- Upper rear face of a cleanroom pass box, through which mains gear and prefilter are serviced.
- Datum: mid-width, floor, outer face. It fills 530 between posts, from 576 to 1100 high; a door frame stands 35 in.
- Electrics: a tray 340 x 170, centred 852 up, comes out here. Its cover has 12 M4 screws on 426 x 202.
- Prefilter: 305 wide, lying from 999.7 to 1020.7 up, slides out. Its cover, centred 1027 up, has 10 M4 screws on 426 x 92.
- Between the two, the roof of the electrics bay meets the inner face from 960 to 975 up.
- Keypad body 148 x 43 at mid-width, 708 up; mains inlet 27.1 x 47.1, 190 right at 708, with M3 screws 40 apart; buzzer of 16, 150 left at 650.
- The door's top hinge, 250 right and 8 deep, brings 900 N through M5 screws, at (right, deep) 224.5, 14.5; 224.5, 27; 244, 27, into a loose plate above, adjustable 1.5 either way.
- Alcohol wiping. 600 a year.

Mains gear and prefilter must both pass this face, so I lay out their openings first. The tray needs 170 of height and gets 180, in an opening 404 wide. The prefilter gets 404 x 70, whose lower edge at 992 is 7.7 below the filter, so it slides straight out.

That leaves a bar 50 high between the openings. It takes one screw row of each cover, at 953 and 981, and the bay's roof between them. The clinch nuts are 7.9 across, so they end at 957 and begin again at 977, clear of the roof's lip.

The panel is a pan of 1.2 mm 304, laser cut and folded with four flanges 35 deep. These stiffen a face with large holes, and the lower one reaches the door frame for welding. All cover and inlet threads are clinch nuts, because the sheet is too thin to tap.

In the lower flange, 8 mm holes let the hinge's M5 screws shift 1.5 either way; two 6 mm holes take the plug welds that then fix the tapped plate.

The part in build123d (millimetres):

```python
"""Rear panel, seen from outside: x to the right, y up, z outward; the origin lies on the outer face at mid-width, 838 above the floor."""

from build123d import *

WIDTH = 610
HEIGHT = 1100
T = 1.2  # cabinet sheet, bent at an inside radius of one thickness
POST = 40
RECESS = 35
HEAD_Z = 576  # underside of the upper panels
CORNER_RELIEF, CORNER_GAP = 2 * T + 0.6, 0.15  # of folded pans, closed by the corner weld
DOORWAY_W = WIDTH - 2 * POST
PANEL_H = HEIGHT - HEAD_Z
PANEL_Z = HEAD_Z + PANEL_H / 2
OPENING_R = 5
SERVICE_Z = 852
COVER_SCREWS = (426, 202)
SERVICE_OPENING = (404, 180)
HATCH_Z = 1027
HATCH_SCREWS = (426, 92)
HATCH_OPENING = (404, 70)
COVER_ROW = 5
HINGE_CLEARANCE = 8
PLUG_WELDS, PLUG_WELD_D = [(-252, 16), (-238, 16)], 6  # they fix each backing once it is set, and are ground flush under the hinge plate
HINGE_SCREWS = [(-224.5, 14.5), (-224.5, 27), (-244, 27)]  # x and depth in the doorway, clear of the open leaf and the bay's wall
KEYPAD_Z = 708
KEYPAD_CUTOUT = (150, 45)
BOARD_R = 2
BUZZER_AT = (-150, 650)
BUZZER_D = 16
INLET_X = 190
INLET_CUTOUT = (27.5, 47.5)
INLET_SCREWS = 40
CLINCH = {3: (4.2, 6.3, 1.5), 4: (5.4, 7.9, 2), 5: (6.4, 8.7, 2)}  # hole, body, height
Z = Vector(0, 0, 1)
BOTH = (-1, 1)


def pair(span, about=(0, 0)):
    return [(about[0] + i * span / 2, about[1]) for i in BOTH]


def border(w, h, across, up):
    """Evenly spaced points round a rectangle, so many to a side with the corners."""
    return [(w * (i / (across - 1) - 0.5), h * (j / (up - 1) - 0.5)) for j in range(up) for i in range(across) if i in (0, across - 1) or j in (0, up - 1)]


COVER_HOLES, HATCH_HOLES = border(*COVER_SCREWS, COVER_ROW, 3), border(*HATCH_SCREWS, COVER_ROW, 2)


def folded(points, t=T, r=None):
    """Section of a bent sheet: one face runs through the points, the metal lies to its left, r is the inside radius."""
    r = r or t
    face = [Vector(*p) for p in points]
    normals = [Z.cross(b - a).normalized() for a, b in zip(face, face[1:])]
    mitres = [normals[0], *((m + n) / (1 + m.dot(n)) for m, n in zip(normals, normals[1:])), normals[-1]]
    back = [p + m * t for p, m in zip(face, mitres)]
    with BuildSketch() as sheet:
        Polygon(*face, *back[::-1], align=None)
        for k in range(1, len(face) - 1):
            outside, inside = (face[k], back[k]) if normals[k - 1].cross(normals[k]).Z > 0 else (back[k], face[k])
            fillet(sheet.vertices().sort_by_distance(inside)[0], r)
            fillet(sheet.vertices().sort_by_distance(outside)[0], r + t)
    return sheet.sketch


def channel(w, leg, lip=0, t=T, r=None):
    """Channel section with its back on y = 0 and its legs toward -y; lips turn inward."""
    points = [(w / 2, -leg), (w / 2, 0), (-w / 2, 0), (-w / 2, -leg)]
    if lip:
        points = [(w / 2 - lip, -leg), *points, (lip - w / 2, -leg)]
    return folded(points, t, r)


def pan(w, h, deep, lip=0):
    """Sheet pan with its face on z = 0 and four walls toward -z; the corners are relieved, the left and right walls may have lips."""
    with BuildPart() as tray:
        for plane, across, along, turned_in in ((Plane.XZ, w, h, lip), (Plane.YZ, h, w, 0)):
            extrude(plane * channel(across, deep, turned_in), along / 2 - 2 * T, both=True)
            with BuildSketch(plane):
                with Locations(*pair(across - T, (0, -CORNER_RELIEF))):
                    Rectangle(T, deep - CORNER_RELIEF * (2 if lip else 1), align=(Align.CENTER, Align.MAX))
            extrude(amount=along / 2 - T - CORNER_GAP, both=True)
    return tray.part


def hinge_holes(hand):
    """Holes for a hinge plate and its backing, seen from below; hand is 1 where the hinge lies to the left from outside."""
    with BuildSketch() as holes:
        with Locations(*[(hand * x, -deep) for x, deep in HINGE_SCREWS]):
            Circle(HINGE_CLEARANCE / 2)
        with Locations(*[(hand * x, -deep) for x, deep in PLUG_WELDS]):
            Circle(PLUG_WELD_D / 2)
    return holes.sketch


def upper_pan(hand, setback=0):
    """Pan over a doorway; the cabinet's face lies on z = 0."""
    with BuildPart() as panel:
        with Locations((0, 0, -setback)):
            add(pan(DOORWAY_W, PANEL_H, RECESS - setback))
        extrude(Plane.XZ.offset(PANEL_H / 2) * hinge_holes(hand), -T, mode=Mode.SUBTRACT)
    return panel.part


with BuildPart() as panel:
    add(upper_pan(-1))
    with BuildSketch():
        with Locations((0, KEYPAD_Z - PANEL_Z)):
            RectangleRounded(*KEYPAD_CUTOUT, BOARD_R)
        for z, opening, holes in ((SERVICE_Z, SERVICE_OPENING, COVER_HOLES), (HATCH_Z, HATCH_OPENING, HATCH_HOLES)):
            with Locations((0, z - PANEL_Z)):
                RectangleRounded(*opening, OPENING_R)
                with Locations(*holes):
                    Circle(CLINCH[4][0] / 2)
        with Locations((INLET_X, KEYPAD_Z - PANEL_Z)):
            RectangleRounded(*INLET_CUTOUT, 1.5)
            with Locations(*pair(INLET_SCREWS)):
                Circle(CLINCH[3][0] / 2)
        with Locations((BUZZER_AT[0], BUZZER_AT[1] - PANEL_Z)):
            Circle(BUZZER_D / 2 + 0.2)
    extrude(amount=-T, mode=Mode.SUBTRACT)

result = panel.part
```
